Inside an underwater wing, an actuator's crank moves a control tab through a link. The lever at the tab's end of that link is yours. It must turn the tab through the same angle as the crank, 20° each way.

Lengths count from the vehicle's centre plane. The tab's torque rod is ground stainless, 14 mm across, with a 4 mm cross hole at 44 mm. With the tab in its middle position this hole points at the crank's axis, and the crank's arm stands square to it. A spacer on the rod ends at 50 mm. The link runs on the inboard side, on a shoulder screw whose seat is at 38 mm; below the seat the screw has 11 mm of M6 thread. The crank's pin is 34 mm from its axis. Crank and rod are 132 mm apart, and so are the link's holes.

Peak torque is 24 N m, and the space is flooded with seawater. We need two a year.

For equal angles the link and its two arms must form a parallelogram, so the lever is 34 mm long, like the crank. Between the screw's seat and the spacer there is room for exactly 12 mm, which also holds all 11 mm of the screw's thread.

It is laser-cut from 316 plate, then reamed and tapped. The bore is 14.05 mm, a close slide on the ground rod.

The torque passes through a 4 mm pin across the arm. Each of its two shear planes takes 24/0.014 = 1.7 kN, or 136 MPa at the peak. That is the most stressed place, and the rod's hole sets its size. Soft 316 would yield there, at about 0.58 × 205 = 119 MPa, so the pin must be cold-drawn, with a yield strength of at least 450 MPa; it then bears 260 MPa in shear. The hub is 28 mm across, so the pin has 7 mm of lever to bear on at each side, at about 41 MPa.

At full throw the link pulls with 24/(0.034 × cos 20°) = 750 N. An 11 mm radius round the M6 thread is ample for that.

The part in build123d (millimetres):

```python
"""Tab lever, drawn about the rod's axis with its arm along x; z = 0 is the middle of its thickness, 44 mm from the vehicle's centre plane."""

import math
from build123d import *

PITCH = {3: 0.5, 4: 0.7, 5: 0.8, 6: 1, 8: 1.25, 10: 1.5, 12: 1.75, 16: 2, 20: 2.5}
ROD_D = 14
LEVER_R = 34
PIN_D = 4
LEVER_BORE = ROD_D + 0.05
CRANK_T = 12
CRANK_HUB = 15
CRANK_TIP = 11
Y = Vector(0, 1, 0)
Z = Vector(0, 0, 1)


def sin(degrees):
    return math.sin(math.radians(degrees))


def cos(degrees):
    return math.cos(math.radians(degrees))


def tan(degrees):
    return math.tan(math.radians(degrees))


def polar(radius, degrees, centre=(0, 0)):
    return centre[0] + radius * cos(degrees), centre[1] + radius * sin(degrees)


def spot(point, normal=Z, across=None):
    """A place on a face, with z pointing out of it."""
    return Location(Plane(origin=point, x_dir=across, z_dir=normal))


def closed(runs):
    """The face inside runs (start, middle or None, end) that straight lines join."""
    edges = []
    for (start, middle, end), following in zip(runs, [*runs[1:], runs[0]]):
        if middle is not None:
            edges.append(Edge.make_three_point_arc(start, middle, end))
        elif math.dist(start, end) > 1e-6:
            edges.append(Edge.make_line(start, end))
        if math.dist(end, following[0]) > 1e-6:
            edges.append(Edge.make_line(end, following[0]))
    face = Face(Wire(edges))
    return face if face.normal_at().Z > 0 else -face


def dot(a, b):
    return (a, b), None, (a, b)


def bow(centre, radius, start, end):
    return tuple(polar(radius, angle, centre) for angle in (start, (start + end) / 2, end))


def outline(points):
    """A polygon; a corner (a, b, radius) is rounded."""
    runs = []
    for before, point, after in zip([points[-1], *points], points, [*points[1:], points[0]]):
        here = Vector(*point[:2])
        if len(point) == 2:
            runs.append(dot(*point))
            continue
        u, v = ((Vector(*other[:2]) - here).normalized() for other in (before, after))
        half, radius = u.get_angle(v) / 2, point[2]
        steps = (u * (radius / tan(half)), (u + v).normalized() * (radius / sin(half) - radius), v * (radius / tan(half)))
        runs.append(tuple(((here + step).X, (here + step).Y) for step in steps))
    return closed(runs)


def strap(a, radius_a, b, radius_b):
    """Two round ends and their tangents."""
    heading = math.degrees(math.atan2(b[1] - a[1], b[0] - a[0]))
    spread = math.degrees(math.acos((radius_a - radius_b) / math.dist(a, b)))
    return closed([bow(a, radius_a, heading + spread, heading + 360 - spread), bow(b, radius_b, heading - spread, heading + spread)])


def spun(profile):
    """The solid of a profile [(radius, z), ...] about z."""
    return Solid.revolve(Plane.XZ * outline(profile), 360, Axis.Z)


def sink(places, profile):
    cutter = spun(profile)
    with Locations(*places):
        add(cutter, mode=Mode.SUBTRACT)


def drill(places, d, depth, sunk=0, blind=False):
    """Plain holes; sunk is the diameter of a 90 degree countersink, and a blind hole ends in the drill's point."""
    r = d / 2
    mouth = [(sunk / 2 + 1, 1), (r, r - sunk / 2)] if sunk else [(r, 1)]
    sink(places, [(0, 1), *mouth, (r, -depth), (0, -depth - blind * r / tan(59))])


def tap(places, size, depth, through=False):
    """Tapped holes; a blind one is drilled three pitches deeper than its thread."""
    if through:
        return drill(places, size, depth + 1)
    core, end = (size - PITCH[size]) / 2, -depth - 3 * PITCH[size]
    sink(places, [(0, 1), (size / 2, 1), (size / 2, -depth), (core, -depth), (core, end), (0, end - core / tan(59))])


def arm(length, hub=CRANK_HUB):
    with BuildPart() as blank:
        extrude(strap((0, 0), hub, (length, 0), CRANK_TIP), CRANK_T / 2, Z, both=True)
    return blank.part


with BuildPart() as lever:
    add(arm(LEVER_R, ROD_D))
    drill([spot((0, 0, CRANK_T / 2))], LEVER_BORE, CRANK_T + 1)
    drill([spot((0, ROD_D, 0), Y)], PIN_D, 2 * ROD_D + 1)
    tap([spot((LEVER_R, 0, CRANK_T / 2))], 6, CRANK_T, through=True)

result = lever.part
```
